- A piston moves this wedge 8 mm along its axis. It must push three jaws outward on the way up and pull them inward on the way down, 8 mm each.
- Datum: lower end of its shank, jaws open, heights upward.
- Piston: 14 socket, 2 deep, over a 3.5 web. An M8 x 18 screw comes up through it with a 1 mm washer.
- Housing: 14 bore with a lip seal. The bore's upper end lies at 12, or at 20 when closed. It opens into a star-shaped recess for the wedge's head, 3 deep, with an arm under each jaw, 10.6 wide out to radius 23, and blends of 12 radius between the arms. A cover lies at 28.
- Jaws, 120° apart: T-grooves at 45°, sloping down and outward. The floor passes radius 15.4 at height 27.5. Groove 10 wide, 3.06 deep; throat 6.4; lips 2.7 thick, with 13.4 of width free behind them.
- It is lowered in from above, between the jaws.
- Thrust: 2,676 N, at worst all through one jaw.
- Greased. 600 a year, little backlash.

Pushing and pulling on one slope calls for a T-head on each of three lobes. The outer face opens the jaw and the backs of the wings close it.

The wings are 9.7 mm wide and 3 mm thick, which leaves 0.06 mm of play in the groove's depth. The stem is 5.4 mm wide with roots of 0.5 mm radius. Chamfers lead the heads into the jaws. The head is 7 mm high and stays 0.5 mm off the cover and off the housing at either end of the stroke.

One loaded lobe presses with 2,676 / sin 45° = 3,785 N, so I take 16MnCr5, turned and milled soft, case-hardened, then ground on shank and ramps. Blends of 12 mm radius join the lobes, and a rounded undercut under the head lets the grinding wheel run out.

The shank tapers at its end to enter the seal. A plain bore, 4 mm deep, ahead of the M8 thread gives the short screw more length to stretch.

CAD program (CadQuery, mm):

```python
"""Cam."""

import math
import cadquery as cq

M8_d, M8_drill = 8, 6.8
drill_point = 140
edge_break = 0.3
thread_mouth = 0.2
seal_lead = 1.2  # length of a taper that enters a seal
jaw_angles = (0, 120, 240)
ledge_z = 33.5
roof_z = 27
rod_bore = 14
guide_z = 21
socket_depth = 2
cup_depth = roof_z - guide_z + 0.5
jaw_out, jaw_l = 50, 38  # radius of its outer end when open
jaw_in = jaw_out - jaw_l
jaw_play = 0.08  # in a slot milled to +-0.03 and then hard coated, so that the jaw stays free down to -30 C
nose_h = 12.5  # passes under the cover
ramp_angle = 45
ramp_x = 3.4  # where the floor leaves the top of the nose
wedge_play = 0.06  # between the ground ramps; with the guide's play a jaw has 0.14 of backlash
wing_t, stem_w, lip_room, root_r = 3, 5.4, 3.4, 0.5
groove_w = 10
lobe_w, lobe_chamfer = groove_w - 0.3, 0.4
cam_z = roof_z - cup_depth - socket_depth
cam_h, lobe_h, lobe_r, hub_fillet = 27.5, 7, 19.5, 12  # its head stays 0.5 off the cover and off the body
shank_d, shank_l = rod_bore - 0.06, cam_h - lobe_h
undercut_d, undercut_w, undercut_r = 13.2, 2, 0.8  # run-out for the grinding wheel
cam_tap, cam_drill = 15.5, 17.5
stretch_d, stretch_l = 8.4, 4  # a plain bore ahead of the thread lets the piston screw stretch over one diameter


def ramp_plane(x, z):
    """The ramp through (x, z): its x runs down and outward, its z inward and down."""
    s, c = math.sin(math.radians(ramp_angle)), math.cos(math.radians(ramp_angle))
    return cq.Plane(origin=(x, 0, z), xDir=(s, 0, -c), normal=(-c, 0, -s))


jaw_z = ledge_z + jaw_play / 2
cam_ramp = cq.Workplane(ramp_plane(jaw_in + ramp_x, jaw_z + nose_h - cam_z)).workplane(offset=wedge_play / 2)


def point_length(d):
    return d / 2 / math.tan(math.radians(drill_point / 2))


def turn(body, angle):
    return body.rotate((0, 0, 0), (0, 0, 1), angle)


def star(width, reach, height):
    """Three arms with a blended hub: the cam's head."""
    arm = cq.Workplane().box(reach, width, height, centered=(False, True, False))
    arms = arm
    for angle in jaw_angles[1:]:
        arms = arms.union(turn(arm, angle))
    return (
        arms.edges("|Z")
        .filter(lambda e: math.hypot(e.Center().x, e.Center().y) < width)
        .fillet(hub_fillet)
    )


r = shank_d / 2

# Each lobe ends in a ramp; a groove in each flank makes it a T-head, whose chamfers lead it into the jaw
cam = star(lobe_w, lobe_r, lobe_h).translate((0, 0, shank_l))
ramp_room = cam_ramp.workplane(offset=-lobe_h).box(2 * lobe_r, 2 * lobe_w, lobe_h, centered=(True, True, False))
grooves = (
    cam_ramp.workplane(offset=wing_t)
    .pushPoints([(0, side * (stem_w + lobe_w) / 2) for side in (1, -1)])
    .box(lobe_r, lobe_w, lip_room, centered=(True, True, False))
    .edges(cq.selectors.ParallelDirSelector(cam_ramp.plane.xDir))
    .fillet(root_r)
)
for angle in jaw_angles:
    cam = cam.cut(turn(ramp_room, angle)).cut(turn(grooves, angle))

flanks = [
    cq.Vertex.makeVertex(*cam_ramp.plane.toWorldCoords((0, side * lobe_w / 2, wing_t / 2)).toTuple())
    .rotate(cq.Vector(0, 0, 0), cq.Vector(0, 0, 1), angle)
    for angle in jaw_angles
    for side in (1, -1)
]
cam = (
    cam.faces()
    .filter(lambda f: any(f.distance(flank) < 1e-3 for flank in flanks))
    .edges()
    .chamfer(lobe_chamfer)
)

# Shank, with a lead-in for the rod seal
shank = (
    cq.Workplane("XZ")
    .moveTo(0, 0)
    .lineTo(r - edge_break, 0)
    .lineTo(r, seal_lead)
    .lineTo(r, shank_l - undercut_w)
    .lineTo(undercut_d / 2, shank_l - undercut_w / 2)
    .lineTo(undercut_d / 2, shank_l - undercut_r)
    .threePointArc(
        (undercut_d / 2 + undercut_r * (1 - math.sqrt(0.5)), shank_l - undercut_r * (1 - math.sqrt(0.5))),
        (undercut_d / 2 + undercut_r, shank_l),
    )
    .lineTo(0, shank_l)
    .close()
    .revolve(360, (0, 0), (0, 1))
)
bore = (
    cq.Workplane("XZ")
    .polyline([
        (0, 0),
        (stretch_d / 2 + thread_mouth, 0),
        (stretch_d / 2, thread_mouth),
        (stretch_d / 2, stretch_l),
        (M8_d / 2, stretch_l + (stretch_d - M8_d) / 2),
        (M8_d / 2, cam_tap),
        (M8_drill / 2, cam_tap),
        (M8_drill / 2, cam_drill),
        (0, cam_drill + point_length(M8_drill)),
    ])
    .close()
    .revolve(360, (0, 0), (0, 1))
)

result = cam.union(shank).cut(bore)
```
